A warehouse robot, built 300 times a year, needs one upright wall that closes the front of its battery bay and holds up the tray of control electronics. From a datum on the floor midway between the drive wheels (x sideways, y to the rear, z up), it stands on a steel pan whose top is at z = 31, with locating slots 20.2 mm long at x = ±70, centred on y = 37.5; the tray's rear flange, 300 mm wide and 2 mm thick, meets the wall's front face at y = 36 with M5 x 8 screws at x = ±108 and ±126, z = 144, which can only be driven from the front. The motors swing back to y = 33, the battery begins at y = 43, and the tray with its cables weighs up to 2 kg, centred 50 mm ahead of the wall, with bumps of 3 g.

Motors and battery leave 10 mm, so the wall is a flat sheet without flanges: 3 mm S235, laser-cut, welded to the pan and powder-coated with it.

It is 300 mm wide like the tray, and rises to z = 154, 10 mm above the screws. Two tabs, 20 mm wide and 3 mm high, drop into the pan's slots and place it for welding.

The load is 2 kg x 3 g, about 60 N, at 50 mm: 3 Nm. Even if the two tabs alone took it, their section of 2 x 20 x 3²/6 = 60 mm³ would see 50 MPa.

Nobody can hold a nut on the battery side, so the four 6.4 mm holes take M5 clinch nuts. These stand 2 mm proud at the back and leave 2 mm to the battery. The 8 mm screws end 1 mm beyond the nuts and leave 1 mm; 10 mm screws would hit the battery.

CAD program (OpenSCAD, mm):

```openscad
// Bulkhead. Front wall of the battery bay; it carries the electronics tray.

$fn = 96;

WALL = 3;  // formed covers
SKIRT_Z = 25;
CLINCH_5 = 6.4;  // clinch nuts: hole
PLATE = 3;
PAN_Z = SKIRT_Z + WALL;
FLOOR = PAN_Z + PLATE;
TAB = 20;
WALL_TABS = 140;
BULKHEAD_Y = 39;
BULKHEAD_TOP = 154;
BULKHEAD_HALF = 150;
CORNER = 4;
TRAY_SCREWS = [for (x = [-126, -108, 108, 126]) [x, 144]];

module flat() {
    difference() {
        hull() {
            translate([-BULKHEAD_HALF, FLOOR])
                square([2 * BULKHEAD_HALF, BULKHEAD_TOP - FLOOR - CORNER]);
            for (side = [-1, 1])
                translate([side * (BULKHEAD_HALF - CORNER), BULKHEAD_TOP - CORNER])
                    circle(r = CORNER);
        }
        for (p = TRAY_SCREWS)
            translate(p)
                circle(d = CLINCH_5);
    }
}

// Locating tabs, run up into the wall.
module tabs() {
    for (side = [-1, 1])
        translate([side * WALL_TABS / 2 - TAB / 2, PAN_Z])
            square([TAB, 2 * PLATE]);
}

translate([0, BULKHEAD_Y, 0])
    rotate([90, 0, 0])
        linear_extrude(height = PLATE)
            union() {
                flat();
                tabs();
            }
```
